In a mower's deck lift, a folded steel link turns on crank plates, one pivot at each wall of the link. Design the bearing for that pivot.

Datum: the crank plate's outer face. The link's wall lies from 1 to 5 mm off it and has a reamed 16 mm hole. An M10 screw with a standard washer, 20 mm across, goes through the pivot into the crank plate and must be fully tight while the link still turns. The opposite pivot is a mirror image. The width over both walls and plates scatters by up to 1.2 mm, and the link may not jam.

The link swings 53 degrees, slowly. At worst an actuator's full 3,000 N falls on one pair of pivots. Wet grass and dust, no regular greasing. We need 2,400 a year.

The screw clamps the bush to the crank plate, and the link turns on the bush. For that the bush must be longer than the space its wall takes up. At 6.5 mm, with a 0.8 mm flange at the outer end, it leaves 0.7 mm beside the wall. Two pivots make 1.4 mm of end play, more than the 1.2 mm of scatter.

The seat is 15.9 mm across, 0.1 mm less than the hole. A pivot carries 1,500 N over 15.9 × 4 mm, or 24 MPa. Phosphor bronze bears that at slow swings and doesn't rust to the steel wall.

The flange is 21 mm across and laps the wall by 2.5 mm. It can be thin, because the washer backs it.

The bush is turned, drilled to 10.2 mm and parted off the bar in one run, with a small chamfer to lead it into the hole.

CAD program (FreeCAD, mm):

```python
"""Pin bush. z = 0 is the flange's outer face, under the washer; the crank plate's outer face lies at z = 6.5."""

import FreeCAD as App
import Part
from FreeCAD import Vector

MID = 4
PLATE = 6
RUN = 0.1  # play of a plain pivot, taken off the bush
BUSH_FLANGE_T, BUSH_PLAY = 0.8, 0.4
CRANK_GAP = 64
CRANK_OUT = CRANK_GAP / 2 + PLATE
LINK_GAP = 2 * CRANK_OUT + 2  # inside the link, from wall to wall
CHANNEL_PLAY = 1.4  # the link's end play between the flanges of its bushes: its two bends and the crank plates scatter by 1.2 at worst
PIN_BUSH = (16, 21, 10.2, LINK_GAP / 2 - CRANK_OUT + MID + CHANNEL_PLAY / 2 - BUSH_PLAY)


def bush_length(bush):
    return BUSH_FLANGE_T + bush[3] + BUSH_PLAY


def step_bush(bush):
    """A bush that its bolt clamps, a little longer than the plate that turns on it."""
    seat, flange, bore, _ = bush
    length = bush_length(bush)
    part = Part.makeCylinder((seat - RUN) / 2, length)
    top = [e for e in part.Edges if e.CenterOfMass.z > length - 0.01]
    part = part.makeChamfer(0.3, top)
    part = part.fuse(Part.makeCylinder(flange / 2, BUSH_FLANGE_T))
    part = part.cut(Part.makeCylinder(bore / 2, length + 2, Vector(0, 0, -1)))
    return part.removeSplitter()


def make_pin_bush():
    return step_bush(PIN_BUSH)


result = make_pin_bush()
Part.show(result)
```
